Plastic covers on a mobile robot need fixing points round the edge of its steel floor plate.
- Each point is welded upright on the floor plate and takes one M5 screw, which comes in level, 27 mm above the plate.
- The cover's inner wall leans inwards by 3° and should lie flat against the part.
- The screw reaches about 5 mm past the wall.
- A control panel's lower edge is 36 mm above the floor plate at some of the points.
- If the robot pushes against a wall, a point takes 0.4 kN at the screw.
- Twelve per robot make 3,600 a year, so each must be quick to make.

At 3,600 a year I want only saw cuts and one threaded hole, with no bending. The tab is 20 x 8 mm flat bar in S235, about 35 mm long, which stays under the panel's edge.

Its foot is sawn 3° off square. Set on the floor plate, it then leans with the cover by itself, and the welder needs no angle gauge. The M5 hole is tilted by the same 3° to the tab's face, so the screw goes in level.

The hole runs right through the 8 mm, which leaves room beyond the screw's 5 mm of engagement. A push of 0.4 kN at 27 mm bends the foot with 10.8 N m. The modulus is 20 x 8² / 6 = 213 mm³, so the stress is about 51 MPa.

That is the bar alone; the weld is weaker. The cover lies against the outer face, so that side stays free of weld, and fillets run along the inner face and both edges. With a 3 mm throat, and counting 7 mm of each edge, their modulus is about 85 mm³ and their stress about 127 MPa, still under the 235 MPa at which S235 yields.

The model, in CadQuery:

```python
"""Shell tab, a fixing point for the cover.

It is drawn with its faces upright, so the floor plate's level slopes by 3 degrees here. The face at x = 0 lies against the cover.
"""

from math import radians, tan
import cadquery as cq

DRAFT = 3
RAIL_SCREW_Z = 58
FLOOR_Z = 25
FLOOR_T = 6
FLOOR_TOP = FLOOR_Z + FLOOR_T
TAB_W, TAB_T, TAB_H = 20, 8, 35

TAB_LEVEL = cq.Plane.XY().rotated((0, DRAFT, 0))  # the floor plate's level, as seen from the tab
TAB_HOLE = cq.Plane(
    origin=TAB_LEVEL.toWorldCoords((0, 0, RAIL_SCREW_Z - FLOOR_TOP)),
    xDir=(0, 1, 0),
    normal=TAB_LEVEL.xDir,
)

part = (
    cq.Workplane("XZ")
    .polyline([(0, 0), (0, TAB_H), (-TAB_T, TAB_H), (-TAB_T, TAB_T * tan(radians(DRAFT)))])
    .close()
    .extrude(TAB_W / 2, both=True)
)
hole = cq.Workplane(TAB_HOLE).circle(5 / 2).extrude(30 / 2, both=True)

result = part.cut(hole)
```
